- Holds a drone's rear arm folded on the road. One end pivots on the fixed half of the arm; the other catches a pin on the folded half.
- Pivot and catch are 6 mm shoulder screws with 12 mm heads, parallel, and 83.1 mm apart when the arm is folded.
- The part swings 110° by hand about the pivot and must go onto the catch sideways.
- On the pivot, 3.15 mm of shoulder is left for it beside a spacer and a spring washer.
- Load: a 2.5 kg arm thrown sideways at 1 g, with its centre 430 mm from the hinge. The stay pulls 38 mm from that hinge, so allow 300 N of tension.
- Wet with spray in use.
- Make 1,000 a year.

The part works in one plane and only pulls, so a flat hook cut by laser is enough. Stock 3.04 mm 6061-T6 fits the 3.15 mm left on the pivot. It is tumbled, because hands use it, and anodised.

The pivot hole is 6.3 mm, and the catch has the same radius, 83.1 mm away. Its mouth opens to the side toward which the stay swings, and widens from 6.3 to 7.3 mm at the edge to find the pin.

The shank is 12 mm wide. Round the catch it grows to a 20 mm disc, because the open mouth leaves only one side to carry the pull. That side is 6.85 × 3.04 mm. At 300 N it sees 14 MPa of tension. A straight bar would add 83 MPa of bending, but this side curves tightly round the catch, from 3.15 mm radius inside to 10 mm outside, which raises the bending at the inner edge to about 130 MPa. That makes roughly 145 MPa against a yield of 276. Radii of 5 mm lead the shank into the disc.

CAD program (CadQuery, mm):

```python
"""Stay. It turns about the origin, toward +Y."""

import math

import cadquery as cq

PLATE = 3.04
REAR_FOLD = 140
PIN_Y = 26
STAY_X, STAY_WIDTH, STAY_HOOK = 50, 12, 20
STAY_PIN = (6, 10)

fold = math.radians(-REAR_FOLD)
STAY_SPAN = cq.Vector(
    STAY_X * math.cos(fold) - PIN_Y * math.sin(fold),
    STAY_X * math.sin(fold) + PIN_Y * math.cos(fold),
) + cq.Vector(STAY_X, -PIN_Y)
STAY_LENGTH = round(STAY_SPAN.Length, 1)

r, mouth = STAY_PIN[0] / 2 + 0.15, STAY_HOOK / 2

stay = (
    cq.Workplane("XY")
    .center(STAY_LENGTH / 2, 0)
    .slot2D(STAY_LENGTH + STAY_WIDTH, STAY_WIDTH)
    .extrude(PLATE / 2, both=True)
    .union(
        cq.Workplane("XY")
        .center(STAY_LENGTH, 0)
        .circle(mouth)
        .extrude(PLATE / 2, both=True)
    )
    .edges("|Z")
    .filter(lambda e: STAY_LENGTH - mouth < e.Center().x < STAY_LENGTH)
    .fillet(5)
)

pins = (
    cq.Workplane("XY")
    .pushPoints([(0, 0), (STAY_LENGTH, 0)])
    .circle(r)
    .extrude(PLATE, both=True)
)

# The hook's mouth runs out past the rim
opening = (
    cq.Workplane("XY")
    .center(STAY_LENGTH, 0)
    .polyline([(-r, 0), (r, 0), (r, 2 * mouth), (-r - 2, 2 * mouth)])
    .close()
    .extrude(PLATE, both=True)
)

result = stay.cut(pins).cut(opening)
```
